The driver of a small forklift raises and lowers the forks with this lever. It stands beside a second, straight lever on the same valve, and gloved fingers must never catch both.

All heights are along the lever from its pivot axis:

- Valve socket: M12 thread from 12 to 30 mm, with a 6 mm lock nut on top.
- Gate plate: a slot 15 mm wide that stops the lever at 15° each way. The lever crosses it between 72 and 82 mm.
- Knob: 28 mm across, tapering to 19 mm at its lower end, 60 mm long, with M12 thread 18 mm deep.
- Second lever: 44 mm to the right, with the same knob, whose lower end is at 225 mm.

Leave at least 60 mm free between the knobs, with their lower ends within 20 mm in height. A driver may lean on the knob with 200 N at the stop. 300 a year, visible, handled daily.

Two straight levers would leave 44 − 28 = 16 mm between the knobs. I bend this one to the left: 22° at 90 mm above the pivot, then 150 mm on to the tip. That moves the tip 56 mm sideways and leaves more than 70 mm between the knobs, while their lower ends stay about 10 mm apart in height.

The bend has a 30 mm radius and starts 84 mm up, so the gate's slot only ever meets straight bar.

The bar is 12 mm throughout, which lets both M12 threads be cut on it without turning down. At the stop, 200 N acts about 171 mm above the gate: 34.2 Nm on 170 mm³ is 201 MPa. It also acts 62 mm to the side, and this twist of 12.4 Nm adds 36 MPa of shear, which makes 211 MPa in all. Mild steel would be close to yielding, so I use 42CrMo4, bent and then hardened. Chrome suits a part that is handled every day.

The model, in CadQuery:

```python
"""Lift lever."""

import math

import cadquery as cq

LEVER_D = 12
LEVER_FOOT = 15
LEVER_KNEE = 90
LEVER_TOP = 150
LEVER_BEND = 22
LEVER_BEND_R = 30


def along_bend(bend, distance):
    """Point in XZ at a distance from the knee along the bent arm."""
    a = math.radians(bend)
    return (-distance * math.sin(a), LEVER_KNEE + distance * math.cos(a))


# distance from the knee to the ends of the bend arc
bend_run = LEVER_BEND_R * math.tan(math.radians(LEVER_BEND / 2))

path = (
    cq.Workplane("XZ")
    .moveTo(0, LEVER_FOOT)
    .lineTo(0, LEVER_KNEE - bend_run)
    .tangentArcPoint(along_bend(LEVER_BEND, bend_run), relative=False)
    .lineTo(*along_bend(LEVER_BEND, LEVER_TOP))
)

lever = (
    cq.Workplane("XY", origin=(0, 0, LEVER_FOOT))
    .circle(LEVER_D / 2)
    .sweep(path)
)

result = lever
```
